- Needed: 400 a year, one per robot arm. It ties the fixed side of the shoulder's reducer, and the motor behind it, to the turret's cheek.
- Datum: the reducer's fixed end face; distances run outward along the axis.
- Reducer: 240 across, twelve M16 threads on a 190 circle in four groups of three, 20° apart, two grease ports at 111 radius. Round this fixed end the turning case, 276 across, ends 10 inward of the datum.
- Cheek: bore 336, outer face at 53, fourteen M12 threads on a 390 circle in two groups of seven, 25° apart. The reducer, 330 across, enters through this bore.
- Motor: sits on an adapter plate 250 across and 15 thick, whose back lies at 33 and whose spigot is 70 across. Four M12 on a 200 circle pass through both.
- Load: 4,900 N m steady, 12,000 at peak; 25 kN across the axis at rest, 60 at peak, in the arm's middle plane, 222 inward of the datum.
- Indoors, dusty.

The reducer's face lies 53 mm inside the cheek's, so the piece becomes a deep cup: a 33 mm web against the reducer, a wall outward, and a 20 mm flange on the cheek. The motor's plate sinks into a 256 mm pocket.

Turned from steel bar it would start at 96 kg and end near 44. I cast it in ductile iron and turn the seats. A 6 mm recess centres the reducer, and the 335.8 mm spigot enters the cheek with 0.2 mm play.

The peak torque is 62 kN round the cheek's screws, 4.4 kN each, and the force across the axis adds up to 4.3 on the worst one. An M12 tightened to 128 N m holds about 8 kN by friction, so at that moment its neighbours must help; that is to be tested. The same force acts 275 mm inward of the cheek's face and tilts the ring with 16.5 kN m. On the side that this pulls, it takes up to 12 kN from the 53 kN with which a screw clamps, and leaves about 6 kN of friction there, so the test must load the ring at that distance. The motor's threads end blind inside the web, and two 6 mm holes carry grease through it. The flange's two jacking holes are drilled 6.8 mm and tapped M8 right through, because in a plain 8 mm hole a screw finds no thread to push the ring off with. The screws bear on the cheek's face, between its two groups of threads.

Where the web meets the 40 mm wall the iron cools last, so the foundry must feed that place.

The model, in build123d:

```python
"""Shoulder ring. z = 0 is its inner end, 6 mm inward of the reducer's face, and z runs outward."""

import math
from collections import namedtuple
from build123d import *

Seat = namedtuple("Seat", "name plane d top floor cored fit", defaults=(0, False))  # round face or bore; cored: what is open before
Flat = namedtuple("Flat", "name plane x0 x1 y0 y1 top")  # oblong face, cleared from top down to its plane
Holes = namedtuple("Holes", "name plane spots d depth kind sink", defaults=("plain", None))  # plain, tapped or reamed; sink: (d, depth)
Keyseat = namedtuple("Keyseat", "d z key")  # in a shaft along z, facing +x
Key = namedtuple("Key", "w h length sunk")  # DIN 6885 A
Turned = namedtuple("Turned", "outside inside ramps grooves mouth", defaults=((), (), (), 0))  # steps (diameter, length) from z = 0 up; mouth: the radius at the bore's ends
Groove = namedtuple("Groove", "z width d root")  # from z up, in the face of diameter d
Bearing = namedtuple("Bearing", "bore od width")
Motor = namedtuple("Motor", "side length flange spigot circle screw shaft reach draw key skirt dome bearing")
LEAD_IN = 0.5
PILOT_PLAY = 0.2
CUTTER = 20  # leaves the corners of the oblong faces
DRILL_POINT = 140
PITCH = {3: 0.5, 4: 0.7, 5: 0.8, 6: 1, 8: 1.25, 10: 1.5, 12: 1.75, 16: 2, 20: 2.5}
CLEAR = {3: 3.4, 4: 4.5, 5: 5.5, 6: 6.6, 8: 9, 10: 11, 12: 13.5, 16: 17.5}


def polar(r, angle, about=(0, 0)):
    return (about[0] + r * math.cos(math.radians(angle)), about[1] + r * math.sin(math.radians(angle)))


def circle_of(r, count, first=0.0):
    return [polar(r, first + 360 * k / count) for k in range(count)]


def facing(way, x=0.0, y=0.0, z=0.0):
    """A plane that looks along one of the piece's axes. Its x is the piece's x, or y where it looks along x."""
    normal = Vector(*(float(way[1] == axis) for axis in "XYZ")) * (1 if way[0] == "+" else -1)
    return Plane((x, y, z), x_dir=(0, 1, 0) if way[1] == "X" else (1, 0, 0), z_dir=normal)


def length_of(piece):
    return sum(length for _, length in piece.outside)


KEY_10 = Key(10, 8, 50, 5)
MAIN_MOTOR = Motor(side=174, length=240, flange=20, spigot=114.3, circle=200, screw=12, shaft=35, reach=72, draw=10, key=KEY_10, skirt=16, dome=42, bearing=Bearing(40, 68, 15))
RING_SCREWS = [polar(195, side + 25 * k) for side in (90, 270) for k in range(-3, 4)]
NEAR_BORE = 336
CARRIER_D = 240
PLATE_SCREWS = [polar(95, 90 * k + a) for k in range(4) for a in (-20, 0, 20)]
MAIN_MOTOR_SCREWS = circle_of(MAIN_MOTOR.circle / 2, 4, 45)
PLATE_TOP = 39
GREASE_WAYS = [polar(111, 10), polar(111, 260)]  # fill and drain, over the ports in the reducer's face
SHOULDER_RING = Turned([(NEAR_BORE - PILOT_PLAY, 59), (444, 20)], [(CARRIER_D, 6), (70, 33), (256, 40)])
PLATE_CUTS = [
    Holes("carrier screws", facing("+Z", z=PLATE_TOP), PLATE_SCREWS, CLEAR[16], 33, sink=(26, 17)),
    Holes("motor screws", facing("+Z", z=PLATE_TOP), MAIN_MOTOR_SCREWS, 12, 24, "tapped"),
    Holes("grease ways", facing("+Z", z=PLATE_TOP), GREASE_WAYS, 6, 33),
]
SHOULDER_RING_CUTS = [*PLATE_CUTS, Holes("ring screws", facing("+Z", z=79), RING_SCREWS, CLEAR[12], 20, sink=(20, 12.5)),
                      Holes("spare threads", facing("+Z", z=79), [polar(195, a) for a in (-8, 82)], 6, 10, "tapped"), Holes("jacking threads", facing("+Z", z=79), circle_of(195, 2), 8, 20, "tapped")]


def outline(points, radius=0):
    """A face through the points, with its corners rounded by radius or by a point's own third number."""
    corners = [p[:2] for p in points]
    if sum(a[0] * b[1] - a[1] * b[0] for a, b in zip(corners, corners[1:] + corners[:1])) < 0:
        corners.reverse()
    with BuildSketch() as sketch:
        Polygon(*corners, align=None)
        for x, y, *own in points:
            if r := own[0] if own else radius:
                fillet(sketch.vertices().sort_by_distance((x, y, 0))[0], r)
    return sketch.sketch.face()


def oblong(x0, x1, y0, y1, radius=0):
    return outline([(x0, y0), (x1, y0), (x1, y1), (x0, y1)], radius)


def spun(points, plane=Plane.XY):
    """Points (r, z), revolved about the plane's z."""
    with BuildPart() as solid:
        revolve(Plane.XZ * outline(points), Axis.Z)
    return solid.part.moved(plane.location)


def contour(steps, outward, ramps=()):
    """The points (r, z) along stepped diameters, with a lead-in on each standing edge."""
    points, z = [], 0
    for k, (d, length) in enumerate(steps):
        r = d / 2
        for end, other in ((0, k - 1), (1, k + 1)):
            drop = outward * (r - steps[other][0] / 2) if 0 <= other < len(steps) else math.inf
            edge = z + end * length
            if d and drop > 1.5 * LEAD_IN:
                deep, long = next(((ramp.drop, ramp.run) for ramp in ramps if math.isclose(ramp.z, edge, abs_tol=0.01)), (LEAD_IN, LEAD_IN))
                pair = [(r - outward * deep, edge), (r, edge + (-long if end else long))]
                points += pair[::-1] if end else pair
            else:
                points.append((r, edge))
        z += length
    return points


def turned(piece):
    length = length_of(piece)
    bore = [(piece.inside[0][0] / 2, z, piece.mouth) for z in (0, length)] if piece.mouth else contour(piece.inside or [(0, length)], -1)
    return spun(contour(piece.outside, 1, piece.ramps) + bore[::-1])


def drilled_depth(holes):
    """To the end of the drill's full diameter."""
    return holes.depth + {"plain": 0.5, "reamed": 1, "tapped": 2 * PITCH.get(holes.d, 0)}[holes.kind]


def drill_size(holes):
    return {"plain": holes.d, "reamed": round(holes.d) - 0.25, "tapped": holes.d - PITCH.get(holes.d, 0)}[holes.kind]


def cutters(cut):
    """What a machined feature takes away."""
    if isinstance(cut, Seat):
        r = cut.d / 2
        mouth = [(r, cut.top - LEAD_IN), (r + 2 * LEAD_IN, cut.top + LEAD_IN), (0, cut.top + LEAD_IN)] if cut.fit else [(r, cut.top), (0, cut.top)]
        return [spun([(0, cut.floor), (r, cut.floor), *mouth], cut.plane)]
    if isinstance(cut, Flat):
        return [Solid.extrude(cut.plane * oblong(cut.x0, cut.x1, cut.y0, cut.y1, CUTTER / 2), cut.plane.z_dir * cut.top)]
    if isinstance(cut, Groove):
        root, mouth = cut.root / 2, cut.d - cut.root / 2
        return [spun([(root, cut.z), (mouth, cut.z), (mouth, cut.z + cut.width), (root, cut.z + cut.width)])]
    if isinstance(cut, Keyseat):
        return [Plane((cut.d / 2 - cut.key.sunk, 0, cut.z), x_dir=(0, 0, 1), z_dir=(1, 0, 0)) * make_key(cut.key)]
    r, core, deep = cut.d / 2, drill_size(cut) / 2, drilled_depth(cut)
    mouth = [(0, 1), (cut.sink[0] / 2, 1), (cut.sink[0] / 2, -cut.sink[1]), (r, -cut.sink[1])] if cut.sink else [(0, 1), (r, 1)]
    step = [] if cut.kind == "plain" else [(r, -cut.depth), (core, -cut.depth)]
    tool = spun([*mouth, *step, (core, -deep), (0, -deep - core / math.tan(math.radians(DRILL_POINT / 2)))])
    return [tool.moved(cut.plane.location * Pos(x, y)) for x, y in cut.spots]


def machine(cuts):
    """Takes the features out of the part that is being built."""
    if cuts:
        add([tool for cut in cuts for tool in cutters(cut)], mode=Mode.SUBTRACT)


def make_key(key):
    with BuildPart() as part:
        with BuildSketch():
            SlotOverall(key.length, key.w)
        extrude(amount=key.h)
    return part.part


piece = SHOULDER_RING
cuts = SHOULDER_RING_CUTS

with BuildPart() as part:
    add(turned(piece))
    machine([*piece.grooves, *cuts])

result = part.part
```
